M3 screws, 6 to 10 mm long with 5.6 mm heads, are blown one by one into the nose of a driving robot. This is its body: it leads each screw into two jaws, and lands on the work. 20 a year, each for a great many screws.

Datum: the screw's axis at the jaws' tips; x right, y rear, z up.
- Holder above: flat face at z 42, 10 mm hole on the axis, two M3 screws at x ±7, y 9, reaching 4.5 down.
- A 6 mm sleeve with the bit comes down the axis.
- Jaws: 9 mm thick, on 2.5 mm pins along y at x ±8.2, z 26, with springs 4 mm thick between body and jaw at z 37.5, starting at x ±4. Opening, their tips dip 1 mm.
- Feed pipe: from the front, 30 degrees off vertical, its axis meeting the screw's at z 17.5. Spigot 7.9 x 7.5 mm, shoulder 24 mm from that crossing.

Counterbores in the work are up to 10 mm wide.

Every screw strikes this part: it comes down the slanted bore, hits the far wall, turns and drops into the jaws. So I mill it from stainless 420 and harden it.

The main bore is 6.2 mm, which lets the sleeve slide and leaves a 5.6 mm head 0.3 mm all round. The slanted bore is 6 mm, opened to 8 mm for the spigot, with an M4 set screw from the right. The front face around it is cut square to the pipe, so its shoulder seats.

Two slots, 9.2 mm wide, hold the jaws. The pin holes go right through, so a punch can drive the pins out.

Two legs, front and rear, end 2.5 mm below the tips. The jaws dip 1 mm as they open, so 1.5 mm is left. The legs stand 6 to 9.5 mm from the axis, outside a 10 mm counterbore. On top, a 9.9 mm spigot, 2 mm high, centres the body in the holder.

CAD program (FreeCAD, mm):

```python
"""Nose body. The blown screw comes down the slanted bore, is turned by the far wall and falls into the jaws, under the bit."""

import math
import FreeCAD as App
import Part
from FreeCAD import Vector

UP = Vector(0, 0, 1)
DOWN = Vector(0, 0, -1)
RIGHT = Vector(1, 0, 0)
BACK = Vector(0, 1, 0)
ORIGIN = Vector(0, 0, 0)


def pm(half, middle=0):
    return (middle - half, middle + half)


PITCH = {3: 0.5, 4: 0.7, 5: 0.8, 6: 1, 8: 1.25, 10: 1, 12: 1.75, 12.5: 1.27, 16: 1.5, 22: 1.5, 32: 1.5}  # M10 is fine, 12.5 is PG7
HOLDER_BORE = 10
NOSE_W, NOSE_Y, NOSE_Z, NOSE_BORE, NOSE_SCREWS = 22, (-20, 13), (12, 42), 6.2, [(x, 9) for x in pm(7)]
NOSE_SPIGOT, NOSE_WAIST = (HOLDER_BORE - 0.1, 2), (-NOSE_Y[1], 29)
LEG_W, LEG_Y, LEG_PROUD = 6, (6, 9.5), 2.5  # two legs land on the work, so that the jaws open clear of it
FEED_ANGLE = 30
FEED_Z = 17.5
FEED_SEAT = (16, 24)
FEED_PIPE = (8, 36)
JAW_T = 9
JAW_ROOT = 5
JAW_PIN = (2.5, 24)
JAW_PIVOT = (8.2, 26)
JAW_SPRING = (4, 0.5, 6.2)
JAW_SPRING_AT = (4, 37.5)


def slab(xs, ys, zs):
    sizes = [abs(b - a) for a, b in (xs, ys, zs)]
    return Part.makeBox(*sizes, Vector(min(xs), min(ys), min(zs)))


def drill(d, way, points, depth):
    """Holes into a face that looks along way."""
    return [Part.makeCylinder(d / 2, depth, p, -way) for p in points]


def drill_point(d, way, points):
    """The cone that a twist drill leaves beyond the foot of its hole."""
    return [Part.makeCone(d / 2, 0, 0.3 * d, p, -way) for p in points]


def tap(m, way, points, depth):
    """Blind threads, with the core hole that runs on under them."""
    core = round(m - PITCH[m], 1)
    return drill(m, way, points, depth) + drill(core, way, points, depth + 2.5 * PITCH[m])


def symmetric(half):
    return [*half, *((-a, b) for a, b in reversed(half))]


def edges_at(shape, points):
    """The edges along X that pass through the given (y, z) points."""
    centres = [(e, e.CenterOfMass) for e in shape.Edges]
    return [e for e, c in centres if any(math.dist((c.y, c.z), p) < 0.01 for p in points)]


def span(pair):
    return pair[-1] - pair[0]


def middle(pair):
    return (pair[0] + pair[-1]) / 2


FEED_WAY = Vector(0, -math.sin(math.radians(FEED_ANGLE)), math.cos(math.radians(FEED_ANGLE)))


def along_feed(distance):
    return Vector(0, 0, FEED_Z) + FEED_WAY * distance


FEED_SCREW = along_feed(middle(FEED_SEAT)) + RIGHT * (NOSE_W / 2)

mouth = along_feed(FEED_SEAT[1])
y, z = mouth.y, mouth.z
slope, (under, top) = math.tan(math.radians(FEED_ANGLE)), NOSE_Z
legs = symmetric([(-NOSE_Y[1], under), (-LEG_Y[1], -LEG_PROUD), (-LEG_Y[0], -LEG_PROUD), (-LEG_Y[0], under)])
outline = [*legs, (NOSE_Y[1], top), (y + (top - z) / slope, top), (NOSE_Y[0], z + (NOSE_Y[0] - y) * slope), NOSE_WAIST]
wire = Part.makePolygon([Vector(-NOSE_W / 2, a, b) for a, b in outline + outline[:1]])
nose = Part.Face(wire).extrude(Vector(NOSE_W, 0, 0))
nose = nose.makeFillet(3.2, edges_at(nose, [(a, under) for a in pm(LEG_Y[0])] + [NOSE_WAIST]))
nose = nose.makeFillet(0.8, edges_at(nose, [(a, -LEG_PROUD) for a in pm(LEG_Y[0]) + pm(LEG_Y[1])]))
nose = nose.fuse(Part.makeCylinder(NOSE_SPIGOT[0] / 2, NOSE_SPIGOT[1], Vector(0, 0, top), UP))

cuts = drill(NOSE_BORE, DOWN, [ORIGIN], top + NOSE_SPIGOT[1])
cuts += drill(NOSE_BORE - 0.2, FEED_WAY, [mouth], FEED_SEAT[1])
cuts += drill(FEED_PIPE[0], FEED_WAY, [mouth], span(FEED_SEAT))
cuts += drill_point(FEED_PIPE[0], FEED_WAY, [along_feed(FEED_SEAT[0])])
for side in (-1, 1):
    cuts.append(slab((side * LEG_W / 2, side * NOSE_W), NOSE_Y, (-LEG_PROUD, under)))
    cuts.append(slab((side * JAW_ROOT, side * NOSE_W), pm(JAW_T / 2 + 0.1), NOSE_Z))
    cuts += drill(JAW_SPRING[0] + 0.4, RIGHT * side, [Vector(side * JAW_ROOT, 0, JAW_SPRING_AT[1])], JAW_ROOT - JAW_SPRING_AT[0])
cuts += drill(JAW_PIN[0], BACK, [Vector(x, NOSE_Y[1], JAW_PIVOT[1]) for x in pm(JAW_PIVOT[0])], span(NOSE_Y))  # right through, for the punch
cuts += drill(4, RIGHT, [FEED_SCREW], NOSE_W / 2)
cuts += tap(3, UP, [Vector(*p, top) for p in NOSE_SCREWS], 6)
for tool in cuts:
    nose = nose.cut(tool)

result = nose.removeSplitter()
Part.show(result)
```
